A blower fan with 99 g of plastic needs a metal centre that locates it on a motor shaft and drives it. Take the front bearing's face as z = 0, with z toward the shaft's end.

- Bearing: the inner ring, Ø8 bore and 12.5 mm outside, takes the clamp load.
- Shaft: Ø8 h6 to z = 29 mm, with two flats 6.05 mm apart from z = 22.5 mm, then an M6 thread.
- Far end: a Ø12 washer and lock nut clamp at z = 30 mm.
- Fan: its plastic is moulded round this part from z = 1.5 to 28.5 mm, and the mould shuts on the bare ends.

The shaft turns at 13,000 rpm and gives at most 0.4 N·m at full load; allow five times that at the start. The clamp load must not pass through plastic. Cooling air with dust flows past. We build 100,000 a year.

The clamp load has to run from nut to bearing through metal, so the sleeve spans the full 30 mm. I turn it from 6061-T6 bar, which is light and machines quickly. Its 12 mm outside stays within the bearing's inner ring and leaves a 2 mm wall, or 1.7 mm under the knurl.

The outside is knurled to hold the plastic; on a smooth cylinder nothing but the moulding's shrinkage would grip. I chose a straight knurl, 47 grooves of 0.8 mm pitch and 0.3 mm deep, from z = 2.5 to 27.5 mm. The 2 N·m at the start is about 340 N at the grooves, or 1 MPa on their 350 mm² of flanks. The grooves are closed at both ends, which keeps the fan from sliding along the sleeve, and the ends stay plain, so that the mould can shut on them. The knurl is rolled before the bore is drilled, on a band turned to 11.8 mm, so that its crests rise to about 12 mm.

The first 23 mm of the bore is reamed to 8 mm H7. This long seat centres the fan. Beyond it, two broached flats 6.1 mm apart carry the torque, over 4.9 mm of shaft. At 0.4 N·m the force on each flat is about 0.4 / (2 × 0.00175) = 114 N, or 9 MPa over half its width. Five times that at the start is still far below yield.

A short 7.8 mm step lies between seat and flats. The ends have 0.3 mm chamfers.

The model, in FreeCAD:

```python
"""Hub sleeve. Knurled and moulded into the impeller. Its reamed bore centres it, two flats drive it, and the nut clamps it to the bearing, metal to metal.

The bearing's face, z = 0 in the brief, is at z = -26 here.
"""

import FreeCAD as App
import Part
from FreeCAD import Vector

DISC_H = 26
FRONT_BEARING = (8, 22, 7)
HUB_NOSE = -DISC_H  # where the impeller's sleeve bears on the front bearing
HUB_TOP = 4
FLATS = 6.1
SLEEVE_D = 12
SLEEVE_SEAT = 23
SLEEVE_STEP = 0.8
SLEEVE_EDGE = 0.3
KNURL_GROOVES = 47  # 0.8 mm pitch
KNURL_DEEP = 0.3
KNURL_END = 2.5  # plain at each end, where the mould shuts


def turned(profile):
    """A profile of (radius, z) revolved about z."""
    points = [Vector(x, 0, z) for x, z in profile]
    return Part.Face(Part.makePolygon(points + points[:1])).revolve(Vector(0, 0, 0), Vector(0, 0, 1), 360)


r, bore, edge, seat = SLEEVE_D / 2, FRONT_BEARING[0] / 2, SLEEVE_EDGE, HUB_NOSE + SLEEVE_SEAT
# The step's cone runs on past the flats, which then trim it
cone = bore - 0.1 - FLATS / 2
core = FLATS / 2 - cone
sleeve = turned([(bore + edge, HUB_NOSE), (r - edge, HUB_NOSE), (r, HUB_NOSE + edge), (r, HUB_TOP - edge), (r - edge, HUB_TOP), (core, HUB_TOP),
                 (core, seat + SLEEVE_STEP + 2 * 0.3), (bore - 0.1, seat + SLEEVE_STEP), (bore - 0.1, seat), (bore, seat), (bore, HUB_NOSE + edge)])
flats = Part.makeCylinder(bore, HUB_TOP - seat, Vector(0, 0, seat)).common(
    Part.makeBox(FLATS, SLEEVE_D, HUB_TOP - seat, Vector(-FLATS / 2, -SLEEVE_D / 2, seat))
)

# A straight knurl: the corner of a square cuts each groove
z = HUB_NOSE + KNURL_END
square = [
    Vector(r + KNURL_DEEP, 0, z),
    Vector(r, KNURL_DEEP, z),
    Vector(r - KNURL_DEEP, 0, z),
    Vector(r, -KNURL_DEEP, z),
]
groove = Part.Face(Part.makePolygon(square + square[:1])).extrude(Vector(0, 0, HUB_TOP - HUB_NOSE - 2 * KNURL_END))
knurl = [groove.rotated(Vector(0, 0, 0), Vector(0, 0, 1), i * 360 / KNURL_GROOVES) for i in range(KNURL_GROOVES)]

result = sleeve.cut(flats).cut(knurl).removeSplitter()
Part.show(result)
```
